The sheet-metal hood of a small driverless tugger lies between two 8 mm steel side walls. It needs six supports along its edges, three on each wall.

- The hood's edge is 1 mm from the wall's inner face. Its underside is the datum for height.
- At each place the wall has two blind holes, 10.5 mm across and 3.5 mm deep, 7 and 21 mm below the datum on a line square to the hood.
- The four front supports follow a hood that slopes 6.4 degrees; the rear two are level.
- Under the rear pair a wiring duct passes, its top 31 mm below the datum.
- Leads hang under the hood from 34 mm inside the wall.
- Load: 200 N on one support, from the hood and a hand on its stop button.
- 1800 a year, the same piece left and right.

This is a bracket so small that locating it costs more than making it. I cut it from 8 mm S235 by laser and weld it to the wall, so it is coated with the frame.

Two tenons on its edge, 8 by 6 mm and 3 mm long, enter the wall's holes. Their diagonal is 10 mm, which leaves 0.5 mm in a 10.5 mm hole. One tenon would let the piece turn; two set it to the hood's slope without a jig.

It stands 14 mm out from the wall, so 13 mm lies under the hood, well short of the leads. At 28 mm tall it clears the duct by 3 mm. With 200 N at its tip the root sees 2.8 N m on 8 by 28 mm, under 3 MPa. It is symmetrical front to back, so one piece serves both walls.

The part in OpenSCAD (millimetres):

```openscad
// Hood rest.

$fn = 96;

PLATE = 8;
REST_W = 14;
REST_H = 28;
TENON = 3;
TENON_OVER = 2;
REST_TENONS = [-7, -21];

// Adds upright tenons at the heights zs to the edge y of a plate of thickness t.
module tenons(t, zs, y) {
    width = sqrt(pow(t + TENON_OVER, 2) - pow(t, 2));
    for (z = zs)
        translate([0, y, z])
            cube([t, 2 * TENON, width], center = true);
}

union() {
    translate([-PLATE / 2, -REST_W / 2, -REST_H])
        cube([PLATE, REST_W, REST_H]);
    tenons(PLATE, REST_TENONS, REST_W / 2);
}
```
